- Job: lets a fingertip lift a see-through hinged flap that covers a control panel.
- Flap: 3 mm polycarbonate, sloping, hinged along its upper edge. Two 4.5 mm holes lie 50 mm apart on a level line; the flap's lower edge is 26 mm below that line.
- Two M4 x 10 screws come from behind, through the flap. Nothing may show or protrude in front.
- Force: the friction hinges take about 5 N at the pull. A careless user may tug with 100 N.
- The panel should stay visible, so keep the part low on the flap and slim.
- Workshop dust, spatter now and then, oily hands.
- 300 a year.

A lip facing down the slope suits a flap that lifts from below. The bar is 92 mm long, 22 mm wide and 13 mm high. Its foot is 14 mm wide, and an 8 mm lip overhangs it with 8 mm of space underneath for a fingertip. In the middle, a notch 44 mm long and 4 mm deep in the lip shows the finger where to go.

At 100 N the 5 mm thick lip sees about 100 × 8 / 383 = 2 MPa, so grip and thread depth set the sizes, not strength. The M4 threads are 8.5 mm deep from behind; the screws use 7 mm, and the drilled holes end inside the 13 mm height, so the front stays closed.

Milling from 6061-T6 bar suits 300 a year: the section is the same along the whole length, and only the notch and two holes are added. A mould would not pay. Outer corners are rounded by up to 6 mm, and black anodising stands up to handling.

CAD program (FreeCAD, mm):

```python
"""Flap pull. z = 0 is the flap's front face, y runs up the slope, and the screws' line lies at y = 4."""

import FreeCAD as App
import Part
from FreeCAD import Vector

FLAP_PULL_AT = 46  # the screws' line, from the foot of the cabinet's slope, 20 below the flap's edge; it does not shape this part
FLAP_PULL_NOTCH = (44, 4)
PITCH = {2.5: 0.45, 3: 0.5, 4: 0.7, 5: 0.8, 6: 1, 8: 1.25, 20: 1.5}
CORE = {2.5: 2.05, 3: 2.5, 4: 3.3, 5: 4.2, 6: 5, 8: 6.8, 20: 18.5}


def tapped(d, depth):
    """A blind tapped hole below z = 0, drilled three pitches deeper."""
    end = -depth - 3 * PITCH[d]
    thread = Part.makeCylinder(d / 2, depth, Vector(0, 0, -depth))
    core = Part.makeCylinder(CORE[d] / 2, -depth - end, Vector(0, 0, end))
    return thread.fuse(core)


FLAP_PULL_SCREWS = [(s * 25, FLAP_PULL_AT) for s in (-1, 1)]


def flap_pull_notch():
    """The finger's notch in the middle of the lip."""
    width = FLAP_PULL_NOTCH[0]
    top = FLAP_PULL_NOTCH[1] - 11
    notch = Part.makeBox(width, 14, 13, Vector(-width / 2, top - 14, 0))
    upright = [e for e in notch.Edges if e.BoundBox.ZLength > 12]
    return notch.makeFillet(4, upright)


# (y, z) or (y, z, corner radius)
points = [(11, 0), (-3, 0), (-3, 8, 3.2), (-11, 8, 1), (-11, 13, 3), (11, 13, 6)]
profile = Part.makePolygon([Vector(-46, p[0], p[1]) for p in points + points[:1]])
part = Part.Face(profile).extrude(Vector(92, 0, 0))
for p in points:
    if len(p) == 3:
        corner = [e for e in part.Edges if e.CenterOfMass.distanceToPoint(Vector(0, p[0], p[1])) < 0.001]
        part = part.makeFillet(p[2], corner)

part = part.cut(flap_pull_notch())
for x, y in FLAP_PULL_SCREWS:
    hole = tapped(4, 8.5)
    hole.Placement = App.Placement(Vector(x, 4, 0), App.Rotation(Vector(1, 0, 0), 180))
    part = part.cut(hole)

result = part
Part.show(result)
```
